A suction cup for smooth, flat, airtight parts, used on a small electric gripper that gives 60 % vacuum.

Requirements:
- Lift 0.4 kg at 5 m/s² upward with a safety factor of 2, which is 11.8 N.
- Seal on a spot no wider than 22 mm.
- Push by hand onto a metal stem, and come off again for replacement. From the stem's shoulder: neck 6.5 across and 3.5 long, then a bead 8.5 across, end at 6. The air bore is 3.5 across.
- Keep thin parts from being sucked into the cup.
- Work in dry rooms, and seal at once on light contact.
- 1,500 a year.

At 60 % vacuum, 11.8 N needs about 200 mm². A lip 20 across seals at a radius of 9.6 and gives 290 mm², or 17 N, within the 22 mm spot. Peeling takes some of that margin.

The cup is pressed in silicone of 55 Shore A. It is soft enough to seal on light contact and stretches off its mould pin in one piece. The lip thins to 0.5 at the edge so that it lies down first.

The neck's bore is 6.2 on a stem of 6.5, so it grips and seals. Behind it a room of 8.5 takes the bead, which the rubber snaps over. The wall there is over 2 thick and holds the bead under load.

The cup is 12 high and shallow inside. Six cleats round the throat, 1 above the lip's plane, support a thin part and leave gaps between them for the air.

CAD program (FreeCAD, mm):

```python
"""Flat cup. z = 0 is the lip's plane; the stem's shoulder rests on the top, at z = 12, and the stem points down from there."""

import math

import FreeCAD as App
import Part
from FreeCAD import Vector

FLAT_H = 12
FLAT_LIP_R, FLAT_NECK_R, CUP_THROAT_R, CUP_RIBS, CUP_RIB_W = 10, 6.6, 2, 6, 0.8
STEM_NECK_D = 6.5
STEM_NECK_L = 3.5
BEAD_D = 8.5
STEM_L = 6


def profile(*points, rounds=()):
    """A half section through (r, z) points; rounds: (index, radius) of the corners that are blended."""
    corners = [Vector(r, 0, z) for r, z in points]
    radii = dict(rounds)
    edges = []
    start = end = None
    for k, corner in enumerate(corners):
        arrive = leave = corner
        arc = None
        if k in radii:
            radius = radii[k]
            u = (corners[k - 1] - corner).normalize()
            v = (corners[(k + 1) % len(corners)] - corner).normalize()
            half = u.getAngle(v) / 2
            setback = radius / math.tan(half)
            arrive, leave = corner + u * setback, corner + v * setback
            middle = corner + (u + v).normalize() * (radius / math.sin(half) - radius)
            arc = Part.Arc(arrive, middle, leave).toShape()
        if end is None:
            start = arrive
        else:
            edges.append(Part.LineSegment(end, arrive).toShape())
        if arc:
            edges.append(arc)
        end = leave
    edges.append(Part.LineSegment(end, start).toShape())
    return Part.Face(Part.Wire(edges))


def cup_socket(top):
    """The inside of a cup's neck, which is stretched over the stem's bead."""
    return [(STEM_NECK_D / 2 - 0.15, top), (STEM_NECK_D / 2 - 0.15, top - STEM_NECK_L), (BEAD_D / 2, top - STEM_NECK_L), (BEAD_D / 2, top - STEM_L - 0.3)]


section = profile(*cup_socket(FLAT_H), (CUP_THROAT_R, FLAT_H - STEM_L - 0.3), (CUP_THROAT_R, 2), (FLAT_NECK_R, 1.5), (FLAT_LIP_R - 0.4, 0), (FLAT_LIP_R, 0),
                  (FLAT_LIP_R, 0.5), (7.7, 1.7), (7.5, 2.6), (5.8, 3.3), (FLAT_NECK_R - 0.2, 5.4), (FLAT_NECK_R, FLAT_H), rounds=((10, 0.5), (11, 0.8), (12, 1.3)))
cup = section.revolve(Vector(0, 0, 0), Vector(0, 0, 1), 360)

# cleats on which the work rests
rib_w = CUP_RIB_W + 0.4
rib = Part.makeBox(3, rib_w, 1.2, Vector((CUP_THROAT_R + FLAT_NECK_R) / 2 - 1.5, -rib_w / 2, 1.6 - 0.6))
ribs = [rib.rotated(Vector(0, 0, 0), Vector(0, 0, 1), k * 360 / CUP_RIBS) for k in range(CUP_RIBS)]

result = cup.multiFuse(ribs).removeSplitter()
Part.show(result)
```
